In a jaw crusher, wedges hold the wear plates of the fixed jaw, and bolts draw these wedges back against the frame. Design that bolt.

Measured from the seat under its head, it passes through 170 mm of wedge and frame, in a 39 mm hole. Behind the frame come a stack of disc springs, 45 mm high when set and 36.2 mm in the bore, then a cup with a 10 mm floor, an M36 nut of 31 mm and an M36 locknut of 18 mm. The springs pull with 20.5 kN. On the jaw side the head lies in a slot 56 mm wide and 22 mm deep. It may not stand out of the slot, and nobody can hold it while the nut is turned. Every crushing stroke jolts it. We need 144 a year.

The slot has to do the holding, so the head is a 55 mm square, with half a millimetre to spare on each side, and 22 mm high, flush with the centre wedge. In the upper row the bolt leans at 20 degrees, so one edge of a full square head would stand about 8 mm out there, which the brief forbids. One edge of each head therefore has a 20 degree bevel, milled after the turning, that takes 9 mm off its height. This leaves 13 mm at that edge, just below the wedge's face, and the flats beside it still lock in the slot. In the upper row the bevel is turned toward the wear plate. I turn the bolt from heat-treated square bar of 42CrMo4. The head keeps the bar's own flats, and no forging die is needed for 144 a year.

The stack behind the head adds up to 170 + 45 + 10 + 31 + 18 = 274 mm, so the shank is 280 long. The last 100 mm are threaded M36. The thread thus begins 10 mm behind the frame, and the plain shank reaches right through the hole. The springs' 20.5 kN is only 25 MPa in the thread, which leaves a large reserve for the jolts. A 1.2 mm radius under the head eases the corner where such bolts crack. The surface is phosphated.

CAD program (build123d, mm):

```python
"""Fixed jaw bolt."""

from build123d import *

JAW_HEAD = 55
JAW_HEAD_R = 3
HEAD_BEVEL = (24.7, 9)  # across the head and off its height: 20 degrees, as the upper row leans
FIXED_GRIP, TOE_GRIP, CENTRE_GRIP, UPPER_GRIP = 170, 270, 670, 830
JAW_BOLTS = {"Fixed jaw bolt": FIXED_GRIP + 110, "Toe bolt": TOE_GRIP + 70, "Centre jaw bolt": CENTRE_GRIP + 110, "Upper jaw bolt": UPPER_GRIP + 110}


def outline(*corners, r=0):
    """A closed sketch through corners (x, y) or (x, y, radius); r rounds those that name no radius."""
    with BuildSketch(mode=Mode.PRIVATE) as flat:
        Polygon(*[corner[:2] for corner in corners], align=None)
        for corner in corners:
            if radius := corner[2] if len(corner) > 2 else r:
                fillet(flat.vertices().sort_by_distance((*corner[:2], 0))[0], radius)
    return flat.sketch


def turned(*corners, mode=Mode.ADD):
    """Revolves a half section of (radius, z) about z."""
    revolve(Plane.XZ * outline(*corners), Axis.Z, mode=mode)


def square_head_bolt(d, length, square, high):
    r = d / 2
    with BuildPart() as bolt:
        with BuildSketch():
            RectangleRounded(square, square, JAW_HEAD_R)
        extrude(amount=high)
        edge, (wide, deep) = -square / 2, HEAD_BEVEL  # toward the wear plate, so that the leaning head stays in its slot
        bevel = outline((edge - wide, high - 2 * deep), (edge + 2 * wide, high + deep), (edge - wide, high + deep))
        extrude(Plane.YZ * bevel, amount=square, both=True, mode=Mode.SUBTRACT)
        turned((0, 1), (0, -length), (r - 3, -length), (r, 3 - length), (r, 0, 1.2), (r + 4, 0), (r + 4, 1))
    return bolt.part


length = JAW_BOLTS["Fixed jaw bolt"]

result = square_head_bolt(36, length, JAW_HEAD, 22)
```
